This is the visible half of a toy robot's forearm; it carries the elbow's pivot and half of the wrist, and serves on either arm. With the elbow's centre as datum, the upper arm is a 4.6 mm rod that swings through 90° and ends in an eye 6.6 mm across, 2.8 mm thick and bored 3.7 mm, in line with the rod's middle; the forearm's other half meets this one on a plane 1.4 mm outward and has a face 2.6 mm inward that squeezes a 3.5 x 1.5 mm rubber ring on the eye; the fist turns on a 4.5 mm peg in that plane, with a 6.6 mm head that lies 9.3 to 10.3 mm below the elbow and a 4.5 x 1.5 mm rubber ring squeezed under it, leaving the forearm 12.6 mm below; and an oval gem of 11.4 x 6.2 mm, centred 2 mm below the elbow, is set into the outside. Children pull the fist with up to 90 N and twist the elbow with 0.45 N m, ten seconds at a time. Production is 200,000 a year.

I make the elbow's pivot part of the shell, so there is no loose pin to lose. It starts from a 5.4 mm shoulder against the eye, runs through it at 3.5 mm, and ends 0.3 mm inside the other half's face. A 1.7 mm tapping screw in its end draws the halves together and sets the ring's squeeze. A second boss, 7.4 mm below the elbow, closes the wrist end clear of the peg's head.

The shell is ABS with a 1.2 mm wall. The same wall closes the wrist, with half of a 4.7 mm bore. At 90 N the wall round the whole bore shears at 90 / (π x 4.7 x 1.2) = 5 MPa. A small ramp by the seam leads the wrist's ring in under the peg's head.

The gem's pocket has 0.2 mm of room all round and a floor 1.1 mm thick. Above the elbow the shell runs on to a point as a guard. All of it draws straight from the stepped seam.

The model, in CadQuery:

```python
"""Forearm outer."""

import math
import cadquery as cq

LIMB_WALL = 1.2
DRAFT, PIN_DRAFT = 1.0, 0.6  # degrees
PLAY = 0.1
RING_GAP = 1.2
LIMB_GROOVE_W = 0.4
LIMB_GROOVE_DEPTH = 0.3
SMALL_PILOT = 1.35
SMALL_BOSS = 3.5
EYE_T = 2.8
FOREARM = [(-12.6, 7.2), (-8, 8.1), (-3, 8.2), (3, 7.7), (8, 5.5), (11.2, 3.1), (12.8, 1.2)]  # z, half width
FOREARM_SEAM, FOREARM_OUT = 1.4, 5.5  # the seam's x, and the outer half's height
GUARD_RIM, GUARD_STEP = 2.4, -2
CUFF_FACET, CUFF_LINE = [(5.8, -12.6), (8.5, -8)], [(4.6, -11.3), (9, -6.8)]  # y, z
WRIST_SCREW_SEAT = -2.4
WRIST_SCREW_Z = -7.4
ELBOW_SHOULDER, ELBOW_SPIGOT, ELBOW_PILOT_L, WRIST_PILOT_L = 5.4, 0.3, 5.8, 4.8
ARM_GEM = (11.4, 6.2)
ARM_GEM_Z = -2
ARM_GEM_FLOOR = 4.7
ARM_SCOOP, ARM_SCOOP_Z = (14.4, 5), -1.6  # the shallow hollow that runs out beyond the gem's two ends
WRIST_PEG = 4.5
WRIST_POCKET, WRIST_RAMP = 8, (1.2, 0.4)  # room for the ring; length and rise of its lead-in


def slope(degrees):
    return math.tan(math.radians(degrees))


def mirrored(half):
    """An outline or line that is symmetric about x = 0, from its right half."""
    return [(-x, y) for x, y in reversed(half) if x] + list(half)


def post(x, at, d, length, draft=PIN_DRAFT):
    """A boss that starts d across at x, and widens along +x (or along -x, if length is negative)."""
    end_radius = d / 2 + abs(length) * slope(draft)
    way = cq.Vector(math.copysign(1, length), 0, 0)
    return cq.Workplane(obj=cq.Solid.makeCone(d / 2, end_radius, abs(length), cq.Vector(x, *at), way))


def spindle(rows):
    """A smooth solid through elliptic sections, from rows of (z, half axis along x, half axis along y)."""
    turns = [k * math.pi / 8 for k in range(16)]
    rings = [[cq.Vector(-a * math.cos(t), -b * math.sin(t), z) for t in turns] for z, a, b in rows]
    return cq.Workplane(obj=cq.Solid.makeLoft([ring(points) for points in rings]))


def ring(points):
    edge = cq.Edge.makeSpline(points, periodic=True, parameters=list(range(len(points) + 1)))
    return cq.Wire.assembleEdges([edge])


def pilot(x, at, length, d=SMALL_PILOT):
    """A pilot hole with its lead-in, along +x."""
    end_radius = d / 2 + 0.03 - length * slope(PIN_DRAFT)
    return (
        cq.Workplane("XY", origin=(x, *at))
        .polyline([(-0.1, 0), (-0.1, d / 2 + 0.35), (0.25, d / 2 + 0.03), (length, end_radius), (length, 0)])
        .close()
        .revolve(360, (0, 0, 0), (1, 0, 0))
    )


WRIST_Z = FOREARM[0][0]
KNUCKLE_FACE = -EYE_T / 2 - RING_GAP


def forearm_form(inset=0.0):
    """The pointed spindle on the outer side of the seam, with the cuff's two facets."""
    wide = max(w for _, w in FOREARM)
    rows = [(z, w - inset * (1 + max(z, 0) / 30)) for z, w in FOREARM if w > 2 * inset]
    rows[0] = (rows[0][0] - 1, rows[0][1] - 0.2)
    (y0, z0), (y1, z1) = CUFF_FACET
    plan = (
        cq.Workplane("YZ", origin=(-2, 0, -2 * slope(DRAFT)))
        .polyline(mirrored([(y0, z0), (y1 + (y1 - y0), z1 + (z1 - z0)), (y1 + (y1 - y0), 20)]))
        .close()
    )
    if inset:
        plan = plan.offset2D(-inset, "intersection")
    cuff = cq.Solid.extrudeLinear(cq.Face.makeFromWires(plan.val()), cq.Vector(12, 0, 12 * slope(DRAFT)))
    form = spindle([(z, w * (FOREARM_OUT - inset) / (wide - inset), w) for z, w in rows])
    return form.intersect(cq.Workplane(obj=cuff)).translate((FOREARM_SEAM, 0, 0))


def forearm_side(rim=GUARD_RIM):
    """The room on the outer side of the seam, which steps back to the guard's rim beside the elbow."""
    line = [(FOREARM_SEAM, -30), (FOREARM_SEAM, GUARD_STEP), (rim, GUARD_STEP + 0.3), (rim, 30), (30, 30), (30, -30)]
    return cq.Workplane("XZ").polyline(line).close().extrude(30, both=True)


def cuff_groove():
    """The band that the groove takes along a line with round corners."""
    points = [cq.Vector(FOREARM_SEAM - 1, y, z) for y, z in mirrored(CUFF_LINE)]
    band = cq.Wire.makePolygon(points).fillet(1.5).offset2D(LIMB_GROOVE_W / 2)[0]
    return cq.Workplane(obj=cq.Solid.extrudeLinear(cq.Face.makeFromWires(band), cq.Vector(10, 0, 0)))


def wrist_seat():
    """The bore in the cuff's end wall, and the ramp on each side of the seam that leads the ring in under the peg's head."""
    (run, rise), floor = WRIST_RAMP, WRIST_Z + LIMB_WALL
    ramp = (
        cq.Workplane("XZ")
        .polyline([(FOREARM_SEAM - 2 * run, floor + rise), (FOREARM_SEAM, floor - rise), (FOREARM_SEAM + 2 * run, floor + rise)])
        .close()
        .extrude(10, both=True)
    )
    pocket = cq.Workplane("XY", origin=(FOREARM_SEAM, 0, floor - 1)).circle(WRIST_POCKET / 2).extrude(2)
    bore = cq.Workplane("XY", origin=(FOREARM_SEAM, 0, floor + 0.2)).circle(WRIST_PEG / 2 + PLAY).extrude(-10)
    return bore.union(ramp.intersect(pocket))


def arm_gem_outline(grow, x, length):
    return (
        cq.Workplane("YZ", origin=(x, 0, ARM_GEM_Z))
        .ellipse(ARM_GEM[1] / 2 + grow, ARM_GEM[0] / 2 + grow)
        .extrude(length)
    )


boss_end, wrist_screw = WRIST_SCREW_SEAT + LIMB_WALL, (0, WRIST_SCREW_Z)
groove_floor = forearm_form(LIMB_GROOVE_DEPTH)
arm_scoop = (
    cq.Workplane("YZ", origin=(ARM_GEM_FLOOR, 0, ARM_SCOOP_Z))
    .ellipse(ARM_SCOOP[1] / 2, ARM_SCOOP[0] / 2)
    .extrude(5)
)

half = (
    forearm_side()
    .cut(forearm_form(LIMB_WALL))
    .union(arm_gem_outline(1.1, ARM_GEM_FLOOR - 1.1, 10))
    .intersect(forearm_form())
    .union(post(EYE_T / 2, (0, 0), ELBOW_SHOULDER, ARM_GEM_FLOOR - 0.5 - EYE_T / 2))  # elbow pivot with its shoulder
    .union(post(EYE_T, (0, 0), SMALL_BOSS, KNUCKLE_FACE - ELBOW_SPIGOT - EYE_T, -PIN_DRAFT))
    .union(post(boss_end, wrist_screw, SMALL_BOSS - 0.1, ARM_GEM_FLOOR + 1.3 - boss_end))
    .cut(arm_gem_outline(0.2, ARM_GEM_FLOOR, 10))
    .cut(arm_scoop.cut(groove_floor))
    .cut(wrist_seat())
    .cut(cuff_groove().cut(groove_floor))
    .cut(pilot(KNUCKLE_FACE - ELBOW_SPIGOT, (0, 0), ELBOW_PILOT_L))
    .cut(pilot(boss_end, wrist_screw, WRIST_PILOT_L))
)

result = half
```
